The removable battery of an arm prosthesis needs a lid that closes its ABS case for good and shows on the forearm. The case's rim is 56 x 26.4 mm outside with 1.2 mm walls, and the forearm's skin, crowned across the pack to a radius of 65 mm, lies 2.1 mm above it along the middle. Measured from the rim's centre, a slide switch hangs under the lid 23.5 mm toward one end. It has M2 threaded ears 7.5 mm to each side, and a 3 x 3 mm knob that comes up through the lid and travels 3 mm across the pack. At the middle of both short ends a 10 mm wide hook reaches 0.8 mm in over the case's rim to hold the pack. The wearer handles it daily; 600 are made a year.

A permanent joint to an ABS case points to the same plastic, welded ultrasonically to the rim. That weld needs a bead to melt: a flat lid on the flat rim would spread the heat over all 1.2 mm of the wall, and bond weakly and unevenly. So a ridge 0.3 mm high and 0.6 mm wide runs round the lid's foot, all round but for the notches. Its crest lies 0.6 mm in from the lid's edge, over the middle of the wall. The lid is a moulded plate, 1.5 mm thick, which lies 0.6 mm below the forearm's skin along the middle. The skin drops by 1.3 mm toward the long edges, so there the flat lid stands about 0.7 mm proud of it. Its top edge has a 0.4 mm chamfer.

Two low ribs, 0.9 mm wide and 0.7 mm high, run along the long sides and locate it in the case with 0.1 mm of play on each side. Before the weld the lid stands 0.3 mm up on its bead, and the ribs still reach 0.4 mm into the case.

The hooks need the case's own rim to hold on to, so both ends have notches 11 mm wide and 1.05 mm deep. The price is that the lid covers only 0.15 mm of the wall there, which leaves no room for the bead, so the lid isn't welded at those two places.

The switch's slot is 3.4 x 6.4 mm, the knob plus its travel and 0.2 mm all round. Countersinks for the M2 screws keep their heads flush under the wearer's fingers.

The model, in build123d:

```python
"""Pack lid."""

from build123d import *

PACK_L = 56
PACK_W = 26.4
LID_T = 1.5
CASE_WALL = 1.2
PACK_ROUND = 1.6
BEAD_H = 0.3  # of the weld's bead, which is twice as wide
BARB_W = 10
BARB = 0.8
POWER_SWITCH_X, POWER_SWITCH_PITCH, POWER_SWITCH_TRAVEL = -23.5, 15, 3
CLEAR = {2: 2.2, 2.5: 2.7, 3: 3.2}
SUNK_SEAT = {2: 4.4, 3: 6.3}
UP = (Align.CENTER, Align.CENTER, Align.MIN)


def section(points):
    with BuildSketch(Plane.XZ) as half:
        Polygon(*points, align=None)
    return half.sketch


def sunk_hole(d, depth):
    """Clearance hole and seat of a countersunk screw whose face lies on z = 0."""
    head, hole = SUNK_SEAT[d] / 2, CLEAR[d] / 2
    with BuildPart() as seat:
        revolve(section([(0, 1), (head + 1, 1), (hole, hole - head), (hole, -depth), (0, -depth)]), Axis.Z)
    return seat.part


def weld_bead():
    """The ridge that melts onto the case's rim, with its crest over the middle of the wall."""
    with BuildPart() as bead:
        with BuildSketch():
            for inset, mode in ((CASE_WALL / 2 - BEAD_H, Mode.ADD), (CASE_WALL / 2 + BEAD_H, Mode.SUBTRACT)):
                RectangleRounded(PACK_L - 2 * inset, PACK_W - 2 * inset, PACK_ROUND - inset, mode=mode)
        extrude(amount=-BEAD_H)
        chamfer(bead.edges().group_by(Axis.Z)[0], BEAD_H - 0.02)  # leaves a crest 0.04 wide
    return bead.part


with BuildPart() as lid:
    with BuildSketch():
        RectangleRounded(PACK_L, PACK_W, PACK_ROUND)
    extrude(amount=LID_T)
    chamfer(lid.edges().group_by(Axis.Z)[-1], 0.4)
    add(weld_bead())
    with Locations((-PACK_L / 2, 0, -BEAD_H), (PACK_L / 2, 0, -BEAD_H)):
        Box(2 * BARB + 0.5, BARB_W + 1, LID_T + BEAD_H, align=UP, mode=Mode.SUBTRACT)  # notches for the two hooks, through the bead too
    with BuildSketch():  # ribs that locate it in the case
        with Locations((0, PACK_W / 2 - CASE_WALL - 0.55), (0, CASE_WALL + 0.55 - PACK_W / 2)):
            Rectangle(PACK_L - 2 * CASE_WALL - 0.8, 0.9)
    extrude(amount=-0.7)
    with Locations((POWER_SWITCH_X, 0, 0)):
        Box(3.4, 3.4 + POWER_SWITCH_TRAVEL, LID_T, align=UP, mode=Mode.SUBTRACT)
    with Locations(*[(POWER_SWITCH_X, s * POWER_SWITCH_PITCH / 2, LID_T) for s in (-1, 1)]):
        add(sunk_hole(2, LID_T), mode=Mode.SUBTRACT)

result = lid.part
```
